The housing of a pressure gauge, sealed to IP65 and fillable with glycerine. Datum: centre of the back plane, z forward, y up.

- Socket: flat seat at z = 6, two M5 screws at y = -27 and 4. Their heads, 9.5 mm across and 3.7 mm high, must stay in front of the back plane.
- Stem: leaves downward at z = 14, corners 24 mm across. Its rubber seal needs a 26.4 mm bore from y = -52.2 to -50.2 and enters from inside.
- Dial: 96.4 mm across.
- Window gasket: rib at radius 51.7, landing at z = 39.5.
- Bezel: bore radius 54.9; four inward ledges, 7.5 mm wide at the tip and 9.1 mm at the bore, tops at z = 34.4, inner radius 53.9, at 13 degrees and every 90. It locks by a 20 degree twist against about 180 N.
- Fill plug: 13 mm hole on top at z = 14, under a 17 mm flange.
- 100 N on the front rim, at any point.
- 60,000 a year.

Stainless steel 304 needs no coating for washing, and at this volume a drawn cup pays for its tools. The sheet is 0.7 mm.

A flat back that thin would flex under the hand load. A rib 5.3 mm deep therefore runs up the back, with a floor 74 x 10.5 mm that forms the socket's seat. The screw heads end 1.6 mm inside the back plane.

The rim turns outward to radius 54.6, which clears the bezel by 0.3 mm, and then down to z = 32. This lip carries the four ramps and the 11 mm notches where the ledges enter. Its top gives the gasket a flat land.

Side tools flange the stem collar outward to y = -52.5. The 1.4 mm radius of its bend, on the inside of the case, leads the seal into the bore. They also press a 19 mm flat for the plug, which could not seal on the curved wall.

The model, in build123d:

```python
"""Case. The collar leaves the wall in a bend all round, whose back leads the stem seal into the bore."""

from math import cos, radians, sin, tan
from build123d import *

BEZEL_H = 17
CASE_R = 99 / 2
DEPTH = 48
STEM_Z = 14
THREAD_D = 20
SEAT_Z = 6
CASE_SCREWS = [(0, -27), (0, 4)]
CASE_HOLE = 5.2
WALL = 0.7
BEND_R = 1.4
RIM_Z = 39.5
COLLAR_Y, COLLAR_BORE, COLLAR_BLEND, COLLAR_BEND = -52.5, 26.4, 4, 0.7
RIM_R, LIP_Z, TWIST, NOTCH_R, NOTCH_W = 54.6, 32, 20, 53, 11
DISH_L, DISH_W, DISH_SLOPE, FILL_D, PAD_D, PAD_Y = 74, 10.5, 35, 13, 19, 49.8
SKIRT_Z = DEPTH - BEZEL_H
LUG_ANGLES = [13 + 90 * k for k in range(4)]
LUG_W = 7
LUG_H = 3.4
UP = (Align.CENTER, Align.CENTER, Align.MIN)


def polar(r, angle):
    return Vector(r * cos(radians(angle)), r * sin(radians(angle)))


def dish(skin):
    """The rib across the case back, grown by skin; its walls stand close beside the screw heads and take their pull."""
    with BuildPart() as recess:
        for z in (skin, SEAT_Z - WALL + skin):
            grow = 2 * ((SEAT_Z - WALL + skin - z) / tan(radians(DISH_SLOPE)) + skin * tan(radians(DISH_SLOPE / 2)))
            with BuildSketch(Plane.XY.offset(z)):
                SlotOverall(DISH_L + grow, DISH_W + grow, rotation=90)
        loft()
    return recess.part


def collar(skin):
    """The bore of the stem collar, grown by skin; it flares into the wall at its sides and front."""
    r = COLLAR_BORE / 2 + skin
    with BuildPart() as funnel:
        for angle in range(0, 80, 10):
            flare = polar(COLLAR_BLEND + WALL - skin, angle)
            grow = COLLAR_BLEND + WALL - skin - flare.X
            with BuildSketch(Plane.XZ.offset(CASE_R + WALL - flare.Y)):
                with Locations((0, STEM_Z + grow / 2)):
                    Ellipse(r + grow, r + grow / 2)
        loft()
        extrude(funnel.faces().sort_by(Axis.Y)[0], amount=-COLLAR_Y - CASE_R - WALL)
    return funnel.part


def pad(skin):
    """The hollow behind the fill plug's flat seat, grown by skin."""
    r, height = PAD_D / 2 + skin * tan(radians(45 / 2)), 2.2
    return Pos(0, PAD_Y - WALL + skin, STEM_Z) * Rot(X=90) * Solid.make_cone(r, r + height, height)


def drawn_case():
    """The cup with its recess, and its rim turned out and down."""
    inner, lip = CASE_R - WALL, RIM_R - WALL
    with BuildPart() as cup:
        with BuildSketch(Plane.XZ) as section:
            Polygon((0, 0), (CASE_R, 0), (CASE_R, RIM_Z - WALL), (lip, RIM_Z - WALL), (lip, LIP_Z),
                    (RIM_R, LIP_Z), (RIM_R, RIM_Z), (inner, RIM_Z), (inner, WALL), (0, WALL), align=None)
            for corner in ((inner, WALL), (CASE_R, RIM_Z - WALL), (lip, RIM_Z - WALL)):
                fillet(section.vertices().sort_by_distance(corner)[0], BEND_R)
            for corner in ((CASE_R, 0), (inner, RIM_Z), (RIM_R, RIM_Z)):
                fillet(section.vertices().sort_by_distance(corner)[0], BEND_R + WALL)
        revolve(axis=Axis.Z)
        add(dish(WALL))
        add(dish(0), mode=Mode.SUBTRACT)
        for z, r in ((0, BEND_R + WALL), (WALL, BEND_R), (SEAT_Z - WALL, BEND_R), (SEAT_Z, BEND_R + WALL)):
            fillet(cup.edges().filter_by(lambda e: abs(e.center().Z - z) < 0.01 and abs(e.center().X) < CASE_R / 2), r)
    return cup.part


def lug_planes(r, turn=0):
    return [Plane.YZ.rotated((0, 0, angle + turn)).offset(r) for angle in LUG_ANGLES]


def ramp():
    """(along the rim, z) of the track of one lug: its stop, its seat and the slope up to the notch."""
    seat_z, half = SKIRT_Z + LUG_H, LUG_W / 2 + 1
    return [(-half, SKIRT_Z), (16, SKIRT_Z), (16, seat_z + 1.6), (half, seat_z), (-half, seat_z)]


def pierced_case(stem_hole):
    with BuildPart() as cup:
        add(drawn_case())
        with BuildSketch(*lug_planes(NOTCH_R, TWIST)):
            Rectangle(NOTCH_W, 2 * DEPTH)
        with BuildSketch(*lug_planes(CASE_R + 1)):
            Polygon(*ramp(), align=None)
        extrude(amount=5, mode=Mode.SUBTRACT)
        with Locations(*CASE_SCREWS):
            Hole(CASE_HOLE / 2)
        for d, y in ((FILL_D, CASE_R), (stem_hole, -CASE_R)):
            with Locations((0, y, STEM_Z)):
                Cylinder(d / 2, 10, rotation=(90, 0, 0), mode=Mode.SUBTRACT)
    return cup.part


with BuildPart() as case:
    add([collar(WALL), pad(WALL)])
    with Locations((0, 0, WALL)):
        Cylinder(CASE_R - WALL, DEPTH, align=UP, mode=Mode.SUBTRACT)
    add(pierced_case(THREAD_D))
    add([collar(0), pad(0)], mode=Mode.SUBTRACT)
    with Locations(Pos(0, PAD_Y, STEM_Z) * Rot(X=-90)):
        Hole(FILL_D / 2, 2 * WALL)
    for skin in (WALL, 0):
        flare = case.faces().sort_by_distance((COLLAR_BORE / 2 + skin, -CASE_R, STEM_Z))[0]
        fillet(flare.edges().filter_by(lambda e: e.bounding_box().min.Y > -CASE_R - WALL / 2), COLLAR_BEND + WALL - skin)

result = case.part
```
